First reduction in a solar toy: it turns the drive through a right angle and passes it on. Heights are from its back face along its shaft.

- Shaft: fixed steel, 1.5 mm.
- Input: a motor pinion with 8 teeth, module 0.4, tip 4.0 mm. Its axis crosses the shaft at height 3.1, and its teeth lie 4.9 to 8.2 mm from the shaft. Ratio 3.75.
- Output: a 30-tooth wheel, module 0.5, tip 16.1 mm, 9.65 mm away, at heights 2.4 to 3.6. Ratio 3.75.
- A 4.2 mm boss ends at -0.05; another gear on the same shaft starts at 6.35.
- 1,600 rpm; 0.19 mN m at motor stall. Friction matters, as the motor gives only 0.04 mN m.
- Runs dry, up to 60 °C.
- Quantity: 100,000 a year.

With 0.19 mN m the output tooth carries about 0.1 N, so strength decides nothing here; friction and cost do. Acetal runs dry on steel, and moulding makes both sets of teeth in one shot.

Thirty face teeth stand on a disc 13.4 mm across and 0.95 mm thick. They are 0.8 mm high, so their tops at 1.75 stay 0.65 mm below the output wheel, which passes over them. The motor pinion's tips reach down to 1.1, which leaves 0.15 mm above the disc.

The output pinion has 8 teeth, shifted outward by 0.4 module because so few teeth would otherwise be deeply undercut. Only 1.2 mm of it meshes. It still runs up to 6.2, because that length also spaces the next gear on the shaft, with 0.15 mm of float. The bore is 1.65 mm, which gives 0.15 mm of play and a long bearing against tilt.

CAD program (build123d, mm):

```python
"""Crown gear."""

import functools
import math
from build123d import *

def polar(origin, distance, angle):
    return (origin[0] + distance * math.cos(math.radians(angle)), origin[1] + distance * math.sin(math.radians(angle)))


BOSS_DRAFT = 0.6
GEAR_PLAY = 0.15  # running clearance on the diameter, for a gear on its shaft
LEAD_IN = 0.3
MODULE, PRESSURE_ANGLE, THINNING, DEDENDUM = 0.5, 20, 0.05, 1.4
PINION_TEETH = 8
PINION_SHIFT = 0.4
PINION_TIP_D = 5.35
CROWN_TEETH = 30
SHAFT_D = 1.5
CROWN_D = 13.4
CROWN_DISC = 0.95
CROWN_LENGTH = 6.2
CROWN_TOOTH_HEIGHT, CROWN_TOOTH_LENGTH = 0.8, 0.9
CROWN_TOOTH_INNER, CROWN_TOOTH_OUTER = (0.74, 0.31), (1.12, 0.2)  # thickness at root and tip


def peg(at, d, tip, root, draft=BOSS_DRAFT, mode=Mode.ADD):
    """A round boss or core along Z: d across at its tip, thicker toward its root."""
    plane = Plane((*at, tip), x_dir=(1, 0, 0), z_dir=(0, 0, root - tip))
    length = abs(root - tip)
    if draft:
        add(Solid.make_cone(d / 2, d / 2 + length * math.tan(math.radians(draft)), length, plane), mode=mode)
    else:
        add(Solid.make_cylinder(d / 2, length, plane), mode=mode)


def socket(at, d, mouth, floor, lead=LEAD_IN):
    """A parallel hole along Z with a lead-in at its mouth."""
    peg(at, d, floor, mouth, 0, Mode.SUBTRACT)
    peg(at, d, mouth + math.copysign(lead, floor - mouth), mouth, math.degrees(math.atan(0.5)), Mode.SUBTRACT)


def spur_outline(teeth, module=MODULE, shift=0.0, tip_d=None, thinning=THINNING):
    """Involute teeth, each flank an arc through three of its points; the first tooth is on +X."""
    pressure = math.radians(PRESSURE_ANGLE)
    pitch = module * teeth / 2
    base, root = pitch * math.cos(pressure), pitch - module * (DEDENDUM - shift)
    tip = tip_d / 2 if tip_d else pitch + module * (1 + shift)
    thickness = module * (math.pi / 2 + 2 * shift * math.tan(pressure)) - thinning

    def half_angle(r):
        roll = math.acos(min(base / r, 1))
        return math.degrees(thickness / (2 * pitch) + math.tan(pressure) - pressure - math.tan(roll) + roll)

    start = max(base, root)
    radii = [start + (tip - start) * f for f in (0, 0.45, 1)]
    with BuildLine() as tooth:
        for flank in (-1, 1):
            points = [polar((0, 0), r, flank * half_angle(r)) for r in radii]
            ThreePointArc(*points)
            if root < start:
                Line(polar((0, 0), root, flank * half_angle(start)), points[0])
        CenterArc((0, 0), tip, -half_angle(tip), 2 * half_angle(tip))
        CenterArc((0, 0), root, half_angle(start), 360 / teeth - 2 * half_angle(start))
    return Face(Wire([edge.rotate(Axis.Z, 360 * k / teeth) for k in range(teeth) for edge in tooth.edges()]))


@functools.cache
def pinion_outline():
    return spur_outline(PINION_TEETH, shift=PINION_SHIFT, tip_d=PINION_TIP_D, thinning=0)


def gear_bore(d, length):
    """A bore along Z from 0, with a lead-in at each end."""
    socket((0, 0), d, 0, length, 0.15)
    socket((0, 0), d, length, length - 0.3, 0.15)


@functools.cache
def make_crown_gear():
    """Face teeth for the motor's pinion, and a pinion of its own."""
    with BuildPart() as tooth:
        for radius, (root, tip) in ((CROWN_D / 2 - CROWN_TOOTH_LENGTH, CROWN_TOOTH_INNER), (CROWN_D / 2 - 0.05, CROWN_TOOTH_OUTER)):
            with BuildSketch(Plane.YZ.offset(radius)):
                Polygon((-root / 2, CROWN_DISC), (root / 2, CROWN_DISC), (tip / 2, CROWN_DISC + CROWN_TOOTH_HEIGHT), (-tip / 2, CROWN_DISC + CROWN_TOOTH_HEIGHT), align=None)
        loft(ruled=True)
    with BuildPart() as gear:
        peg((0, 0), CROWN_D, CROWN_DISC, 0, 0)
        with PolarLocations(0, CROWN_TEETH):
            add(tooth.part)
        extrude(pinion_outline(), amount=CROWN_LENGTH, dir=(0, 0, 1))
        gear_bore(SHAFT_D + GEAR_PLAY, CROWN_LENGTH)
    return gear.part


result = make_crown_gear()
```
